A drone carries its battery pack strapped lengthwise under a flat floor plate. Something must stop the pack from sliding and protect it from the floor's screws. Two identical pieces cover the front and rear halves.

Positions from the floor's centre, x along the pack:
- Pack: up to 160 x 50 mm, 0.8 kg, removed many times a day.
- Strap slots: their inner edges lie at y = ±20.
- Countersunk M3 screws, heads 6.8 mm across, must stay reachable. Rear half: (15.25, ±15.25), (32, ±18), (68, ±18). Front half: (-15.25, ±15.25), (-34.75, ±15.25), (-65.25, ±15.25).
- More screws stand at x = ±80.5.
- Every millimetre of thickness is lost from the ground clearance, which is 6.5 mm without this part.
- Dust, dry weather. 100 a year.

Grip and a soft face point to rubber. Self-adhesive sheet 1.5 mm thick needs no fasteners and takes little of the ground clearance. A laser cuts it without a die.

The pad is 76 x 40 mm. That fills the width between the strap slots, and two pads cover most of a long pack and end short of the outermost screws.

Three round-ended notches on each long side, 10 mm wide, leave the screws free. Front and rear screws don't quite match, so the outer notches sit midway between the two patterns, at 33.4 and 66.6 mm from the floor's centre. At 10 mm they clear the 6.8 mm heads in either place. One shape, turned round, therefore serves both halves. The corners have 2 mm radii, so they are less likely to peel.

The model, in build123d:

```python
"""Battery pad. Non-slip rubber under half of the floor, notched round the floor's screws.

The origin is the pad's own centre, PAD_X from the floor's centre; +x points away from the floor's centre.
"""

from build123d import *

PAD_L, PAD_W, PAD_T, PAD_X, PAD_NOTCH = 76, 40, 1.5, 39, 10
STACK_PITCH, BAY_X = 30.5, 50
POWER_PITCH = 36


def both_sides(points):
    return sorted({(x, side * y) for x, y in points for side in (-1, 1)})


def corners_of(sketch):
    """The vertices at which an open sketch's outline is not smooth."""
    found = []
    for vertex in sketch.vertices():
        ways = [edge.tangent_at(end) for edge in sketch.edges() for end in (0, 1) if (edge.position_at(end) - Vector(vertex)).length < 1e-5]
        if len(ways) == 2 and abs(ways[0].dot(ways[1])) < 0.9999:
            found.append(vertex)
    return found


def bar(a, b, width, mode=Mode.ADD):
    """A round-ended bar or slot between two centres, in the open sketch."""
    SlotCenterPoint((Vector(a) + Vector(b)) / 2, b, width, mode=mode)


screws = [STACK_PITCH / 2, *[BAY_X + side * (STACK_PITCH + POWER_PITCH) / 4 for side in (-1, 1)]]
with BuildPart() as pad:
    with BuildSketch() as plan:
        Rectangle(PAD_L, PAD_W)
        for x, y in both_sides([(x - PAD_X, STACK_PITCH / 2) for x in screws]):
            bar((x, y), (x, 2 * y), PAD_NOTCH, Mode.SUBTRACT)
        fillet(corners_of(plan), 2)
    extrude(amount=PAD_T)

result = pad.part
```
